A gate operator brakes by pressing one shoe into the groove of a cast-iron V sheave, 222 mm in diameter; the groove is 16.5 mm wide at the rim, 15 mm deep and has a 38° angle. The shoe hangs on a 4 mm pin, 16 mm long, that lies 119 mm from the sheave's axis and is fixed in a lever 6 mm thick on the groove's middle plane, rounded to 7 mm round the pin. The lever pushes inward with 134 N, and the pin sees up to 200 N as the sheave slips in either direction. Friction on iron must be at least 0.3, for about 200 stops a day, and wear must not soon bring the shoe to the groove's floor. Production is 1,500 a year.

Friction and wear settle the material: phenolic brake lining, at 0.3 to 0.5 on iron. It is pressed hot in a mould, which forms the wedge and the cheeks together and leaves only the pin's hole to be drilled.

The wedge has the groove's own 38° and covers 36° of the sheave, about 70 mm at the rim. Each flank takes 134 / (2 sin 19°) = 206 N on roughly 11.6 x 66 mm, or 0.27 MPa, a light load for a lining. It is 11 mm deep in a 15 mm groove, so it meets the floor only after sinking 4 mm.

Two cheeks straddle the lever with a 6.8 mm slot. They are 4.1 mm thick at the root and have 0.8° of draft for the mould. The 4.2 mm hole lets the shoe rock on its pin and bed itself in the groove, whichever way the sheave turns.

The model, in FreeCAD:

```python
"""Lock shoe."""

from math import acos, atan2, cos, hypot, radians, sin, tan
import FreeCAD as App
import Part
from FreeCAD import Vector

BAR = 6
WHEEL_D = 222
VEE_W = 16.5
VEE_ANGLE = 38
SHOE_ARC, SHOE_DEPTH, LUG_W, LUG_R, LUG_FOOT, LUG_DRAFT = 36, 11, 15, 8, 24, 1
PIN_D = 4
PIN_PLAY = 0.2
SHOE_R = 119
LEVER_PLAY = 0.8


def vee(inner, outer):
    """Section of the sheave's groove, between two distances from its rim."""
    half = [(WHEEL_D / 2 + out, VEE_W / 2 + out * tan(radians(VEE_ANGLE / 2))) for out in (inner, outer)]
    points = [Vector(r, 0, -z) for r, z in half] + [Vector(r, 0, z) for r, z in half[::-1]]
    return Part.Face(Part.makePolygon(points + points[:1]))


def shoe_blank():
    """It lies in the groove toward +x, about the sheave's axis; two cheeks straddle the lever."""
    back, top, slot = WHEEL_D / 2, SHOE_R + LUG_R, (BAR + LEVER_PLAY) / 2
    lean = (top - back) * tan(radians(LUG_DRAFT))

    # The lug's flanks run from the foot's corners tangent to its round end
    foot = back - 0.75
    dx, dy = foot - SHOE_R, LUG_FOOT / 2
    angle = atan2(dy, dx) - acos(LUG_R / hypot(dx, dy))
    tx, ty = SHOE_R + LUG_R * cos(angle), LUG_R * sin(angle)
    z = -LUG_W / 2
    a, b = Vector(foot, -LUG_FOOT / 2, z), Vector(tx, -ty, z)
    c, d = Vector(tx, ty, z), Vector(foot, LUG_FOOT / 2, z)
    outline = Part.Wire([
        Part.LineSegment(a, b).toShape(),
        Part.Arc(b, Vector(top, 0, z), c).toShape(),
        Part.LineSegment(c, d).toShape(),
        Part.LineSegment(d, a).toShape(),
    ])
    lug = Part.Face(outline).extrude(Vector(0, 0, LUG_W))

    section = [(back - 3, slot), (top + 1, slot + lean), (top + 1, LUG_W / 2 - lean), (back - 3, LUG_W / 2)]
    points = [Vector(x, -LUG_FOOT, z) for x, z in section]
    cheek = Part.Face(Part.makePolygon(points + points[:1])).extrude(Vector(0, 2 * LUG_FOOT, 0))
    cheeks = cheek.fuse(cheek.mirror(Vector(0, 0, 0), Vector(0, 0, 1)))

    rim = (
        vee(-SHOE_DEPTH, 0)
        .revolve(Vector(0, 0, 0), Vector(0, 0, 1), SHOE_ARC)
        .rotated(Vector(0, 0, 0), Vector(0, 0, 1), -SHOE_ARC / 2)
    )
    return rim.fuse(lug.common(cheeks))


pin_hole = Part.makeCylinder((PIN_D + PIN_PLAY) / 2, 2 * LUG_W, Vector(SHOE_R, 0, -LUG_W))

result = shoe_blank().cut(pin_hole).removeSplitter()
Part.show(result)
```
